The main lamp of a sewer crawler needs a body that holds its light unit, seals it and carries off its heat. The unit is a front plate, 88 x 36 mm with round ends, whose centre is 24 mm above the lid it stands on. It is held, on a gasket of 0.5 mm rubber sheet, by M2 screws 27 mm to each side and 14.5 mm above and below centre. Behind it is an FR4 board of 74 x 21 mm, 1.6 mm thick, whose back lies 1.2 mm inside the joint, with an LED of about 5 W at 27 mm on each side. The lid has an 8 mm hole for the leads 32 mm behind the joint, and M4 clearance holes 11 mm either side of it, open to gas at 0.5 bar below. Outside is sewage, up to 50 °C. 200 a year.

Heat decides the inside. The LEDs sit near the ends, so only the middle is hollowed, 38 mm wide and 40 mm deep, for leads and connector. Behind each LED a solid shelf stays 2 mm below the joint, which leaves 0.8 mm for a squeezed thermal pad. At 6 W/mK, a 14 x 16 mm pad costs 5 x 0.0008 / (6 x 0.000224) = 3 K. From there the heat has solid 6061 to the outside. The board in front of the pad is the harder part: plain FR4, at 0.3 W/mK, would cost 5 x 0.0016 / (0.3 x 0.000224) = 119 K even over the pad's whole area. So the board needs about 40 plated vias under and close round each LED, joined to copper on both faces. With 0.3 mm holes and 0.025 mm of plating, they bring that down to about 24 K.

I mill the housing from a block and hard anodise it. The outline follows the front plate and runs 58 mm back, with ten shallow flutes round its ends.

A foot 48 mm wide brings it down to the lid. The lead hole and both M4 threads lie inside one O-ring groove of 35.5 mm outside diameter, so the screws need no seals of their own. The threads end blind, about 3 mm below the lamp's room. The foot's front has two small blind holes.

The model, in OpenSCAD:

```openscad
// Lamp housing, from the centre of its joint face: +z points forward and +y up, away from the lid.

$fn = 96;
eps = 0.01;

SIDES = [1, -1];  // left, right
PITCH = [[2, 0.4], [2.5, 0.45], [3, 0.5], [4, 0.7], [5, 0.8], [6, 1], [8, 1.25], [10, 1.5]];
GASKET = 0.4;  // 0.5 sheet, squeezed

function circle_of(d, count, first = 0) =
    [for (k = [0 : count - 1]) let (a = first + 360 * k / count) d / 2 * [cos(a), sin(a)]];

BOARD_T = 1.6;
CARRIER_TOP = 48;
LAMP_AT = [-3, 0, 72];
LAMP_L = 58;
LAMP_W = 88;
LAMP_H = 36;
LAMP_LENSES = circle_of(54, 2);
LAMP_SCREWS = [for (p = LAMP_LENSES, s = SIDES) [p.x, s * 14.5]];
LAMP_FOOT_L = 52;
LAMP_FOOT_HALF = 24;
LAMP_BACK_EDGE = 2;
LAMP_WELL_HALF = 19;
HEAT_PAD_T = 0.8;  // 1 mm pads, squeezed between the board and the shelves behind its LEDs
LAMP_ROOM = [76, 23];
LAMP_ROOM_L = 40;
LAMP_PORT = -32;
LAMP_FOOT_SCREW = 11;

sole = CARRIER_TOP - LAMP_AT.z;
flutes = [for (s = SIDES, p = circle_of(LAMP_H + 19, 12)) if (p.x > 1)
    [s * ((LAMP_W - LAMP_H) / 2 + p.x), p.y]];

// A rectangle with corner radius r, centred on the origin.
module rounded(length, width, r) {
    hull()
        for (x = SIDES, y = SIDES)
            translate([x * (length / 2 - r), y * (width / 2 - r)])
                circle(r);
}

module slot(length, width) {
    hull()
        for (s = SIDES)
            translate([s * (length - width) / 2, 0])
                circle(d = width);
}

// Opens a pocket of the given outline from the joint face.
module pocket(depth) {
    translate([0, 0, -depth])
        linear_extrude(depth + eps)
            children();
}

module drilled(d, depth) {
    translate([0, 0, -eps])
        cylinder(h = depth + eps, d = d);
}

// Blind threads, with the core hole two pitches deeper.
module tapped(m, depth) {
    pitch = lookup(m, PITCH);
    drilled(m, depth);
    drilled(m - pitch, depth + 2 * pitch);
}

// Into the joint face, towards the back.
module from_joint(spot) {
    translate([spot.x, spot.y, 0])
        rotate([180, 0, 0])
            children();
}

// Up into the sole, level with the cable port.
module from_sole(x = 0) {
    translate([x, sole, LAMP_PORT])
        rotate([-90, 0, 0])
            children();
}

module body() {
    r = LAMP_H / 2;
    difference() {
        hull()
            for (s = SIDES)
                translate([s * (LAMP_W / 2 - r), 0, -LAMP_L]) {
                    cylinder(h = LAMP_BACK_EDGE, r1 = r - LAMP_BACK_EDGE, r2 = r);
                    translate([0, 0, LAMP_BACK_EDGE])
                        cylinder(h = LAMP_L - LAMP_BACK_EDGE, r = r);
                }
        for (p = flutes)
            from_joint(p) drilled(20, LAMP_L + eps);
    }
}

module foot() {
    difference() {
        translate([-LAMP_FOOT_HALF, sole, -LAMP_FOOT_L])
            cube([2 * LAMP_FOOT_HALF, -sole, LAMP_FOOT_L]);
        for (s = SIDES)
            from_sole(s * LAMP_FOOT_HALF) drilled(7, -sole - LAMP_H / 2 + eps);
    }
}

difference() {
    union() {
        body();
        foot();
    }
    for (s = SIDES)
        from_joint([s * LAMP_FOOT_HALF / 2, (sole - LAMP_H / 2) / 2]) drilled(4, 6);

    pocket(BOARD_T + HEAT_PAD_T - GASKET) slot(LAMP_ROOM[0], LAMP_ROOM[1]);
    pocket(LAMP_ROOM_L) rounded(2 * LAMP_WELL_HALF, LAMP_ROOM[1], 6.5);

    from_sole() drilled(8, -sole);
    for (s = SIDES)
        from_sole(s * LAMP_FOOT_SCREW) tapped(4, 8.2);
    from_sole()
        rotate_extrude()
            translate([15.75, -eps])
                square([2, 1.15 + eps]);

    for (p = LAMP_SCREWS)
        from_joint(p) tapped(2, 5.4);
}
```
